One plug must find earth in both German and French sockets. This piece makes both contacts. Datum: plug face z = 0, cable toward +z, y up.

- German clips bear on outer faces a good 32 mm apart in y, from z = 2 to 16, and slide on from the front.
- A French earth pin, 4.8 mm across, enters at x = 0, y = 10. It must be gripped close behind the face.
- Live pins, 4.8 mm across, stand at x = ±9.5, y = 0. Keep 3 mm away.
- It fits from the front on a rigid insert with a slot 5.94 mm wide. Two legs of the insert end at z = 16.2, in catches 2.4 mm wide. The insert's bridge lies at z = 2.5 to 5, with a window round x = 2.5, y = -7.3. Round x = 0 the insert's face has a recess 0.5 mm deep, 8.9 mm in x by 9.7 in y, centred on y = 8.5, and a pocket 11.6 mm deep, 9.8 by 7.2 at its mouth, centred on y = 10.
- A 1.6 mm stranded conductor is joined behind that window, by z = 11.
- Fault current only; it must not tarnish.
- Yearly need: 200,000.

Two sockets and one conductor call for three contact points in one piece of metal, so there is no joint in the earth path. Brass strip, 0.5 mm thick, is cut and folded in a progressive die, then nickel plated.

The strip is 6 mm wide, which the insert's slot pinches. Its ends ramp out to side faces 32.5 mm apart at the front and 32.2 at the rear, then hook inward at z = 16.5, leaving 0.3 mm to click over the legs.

A plate in the face has a 5.2 mm hole for the French pin. Beside it two leaves, 6.4 mm wide, fold back on themselves, which gives a long spring in 10.5 mm of depth. They shut to about 4.0 mm and touch the pin 2.5 mm behind the face.

Between the live pins the strip dips 2 mm below the face. Both this dip and the plate's corner stay about 4 mm from the pins. A tab carries a crimp barrel with a 2 mm bore; its last 3.5 mm stand clear for the die.

CAD program (FreeCAD, mm):

```python
"""Earth strip."""

import math
import FreeCAD as App
import Part
from FreeCAD import Vector

PLUG_CRIMP_Z = 11  # where the earth barrel ends
BARREL_ARC, CRIMP_L = 300, 3.5
STRIP_W, STRIP_T, STRIP_BEND_R = 6, 0.5, 0.5
LEG_L = 16.2
HOOK_ROOM = 0.3  # between a leg's end and its hook, so that the hook clicks in
FACE_Z, DIP_Z, HOOK_Z = STRIP_T / 2, 2.25, LEG_L + HOOK_ROOM + STRIP_T / 2
SIDE_CONTACT = [(14.8, FACE_Z), (16, 2.1), (15.85, HOOK_Z), (14.6, HOOK_Z)]  # y, z: ramp, contact face, square hook
DIP = [(2.4, FACE_Z), (1.2, DIP_Z), (-11.6, DIP_Z), (-12.8, FACE_Z)]  # under the face
STRIP_PATH = SIDE_CONTACT[::-1] + DIP + [(-y, z) for y, z in SIDE_CONTACT]
EARTH_Y, EARTH_HOLE_D = 10, 5.2
PLATE_W, PLATE_H, PLATE_Y, PLATE_R = 8.6, 9.4, 8.5, 0.3
EARTH_LEAF_W, RELIEF_W, RELIEF_X = 6.4, 0.8, 3.4
EARTH_LEAF = [(RELIEF_X, FACE_Z), (4.45, FACE_Z), (4.45, 24), (2.2, 2.3), (3, 1.1)]
TAB_X, TAB_Y, TAB_W = 3.75, -7.3, 3.1  # carries the earth barrel through the insert's window
TAB_PATH = [(0, DIP_Z), (TAB_X, DIP_Z), (TAB_X, PLUG_CRIMP_Z - CRIMP_L)]
EARTH_BARREL_D, EARTH_BARREL_L = 2, 7
EARTH_BARREL = (TAB_X - (EARTH_BARREL_D + STRIP_T) / 2, TAB_Y)

YZ = App.Rotation(Vector(1, 1, 1), 120)
XZ = App.Rotation(Vector(1, 0, 0), 90)


def bent(path, placement, thickness=STRIP_T, radius=STRIP_BEND_R):
    """The section of sheet that follows a middle line."""

    def left(direction):
        return Vector(-direction.y, direction.x, 0)

    points = [Vector(x, y, 0) for x, y in path]
    middle_r = radius + thickness / 2
    start = points[0] + left((points[1] - points[0]).normalize()) * (thickness / 2)
    edges = []
    here = start
    # up the left side of the line, then back down the other
    for route in (points, points[::-1]):
        for before, corner, after in zip(route, route[1:], route[2:]):
            u, v = (corner - before).normalize(), (after - corner).normalize()
            inward = (v - u).normalize()
            centre = corner + inward * (middle_r / math.cos(u.getAngle(v) / 2))
            side = 1 if u.cross(v).z > 0 else -1
            r = middle_r - side * thickness / 2
            arc_start = centre - left(u) * (side * r)
            arc_end = centre - left(v) * (side * r)
            edges.append(Part.LineSegment(here, arc_start).toShape())
            edges.append(Part.Arc(arc_start, centre - inward * r, arc_end).toShape())
            here = arc_end
        across = left((route[-1] - route[-2]).normalize()) * (thickness / 2)
        edges.append(Part.LineSegment(here, route[-1] + across).toShape())
        here = route[-1] + across
        if route is points:
            edges.append(Part.LineSegment(here, route[-1] - across).toShape())
            here = route[-1] - across
    edges.append(Part.LineSegment(here, start).toShape())
    section = Part.Face(Part.Wire(edges))
    section.Placement = placement
    return section


def barrel(bore, thickness, length, origin):
    """A crimp barrel that ends on its origin, rolled anticlockwise from a web that meets it at +x. A lip of the web runs to its end."""
    inner, outer = bore / 2, bore / 2 + thickness
    corners = [(inner, -length), (outer, -length), (outer, 0), (inner, 0), (inner, -length)]
    wall = Part.Face(Part.makePolygon([origin + Vector(x, 0, z) for x, z in corners]))
    rolled = wall.revolve(origin, Vector(0, 0, 1), BARREL_ARC)
    lip = wall.extrude(Vector(0, -thickness, 0))
    return rolled.fuse(lip)


def make_earth_strip():
    strip = bent(STRIP_PATH, App.Placement(Vector(-STRIP_W / 2, 0, 0), YZ)).extrude(Vector(STRIP_W, 0, 0))

    # square plate, notched for its two leaves
    notch_w, notch_h = PLATE_W - 2 * RELIEF_X, EARTH_LEAF_W + 2 * RELIEF_W
    notches = [
        Part.makeBox(notch_w, notch_h, STRIP_T, Vector(x - notch_w / 2, EARTH_Y - notch_h / 2, 0))
        for x in (-PLATE_W / 2, PLATE_W / 2)
    ]
    plate = Part.makeBox(PLATE_W, PLATE_H, STRIP_T, Vector(-PLATE_W / 2, PLATE_Y - PLATE_H / 2, 0))
    upright = [e for e in plate.Edges if abs(e.tangentAt(e.FirstParameter).z) > 0.99]
    plate = plate.makeFillet(PLATE_R, upright).cut(notches)

    leaf = bent(EARTH_LEAF, App.Placement(Vector(0, EARTH_Y + EARTH_LEAF_W / 2, 0), XZ)).extrude(
        Vector(0, -EARTH_LEAF_W, 0)
    )
    hole = Part.makeCylinder(EARTH_HOLE_D / 2, STRIP_T, Vector(0, EARTH_Y, 0))
    tab = bent(TAB_PATH, App.Placement(Vector(0, TAB_Y, 0), XZ)).extrude(Vector(0, -TAB_W, 0))

    return (
        strip.fuse([plate, leaf, leaf.mirror(Vector(0, 0, 0), Vector(1, 0, 0))])
        .cut(hole)
        .fuse([tab, barrel(EARTH_BARREL_D, STRIP_T, EARTH_BARREL_L, Vector(*EARTH_BARREL, PLUG_CRIMP_Z))])
        .removeSplitter()
    )


result = make_earth_strip()
Part.show(result)
```
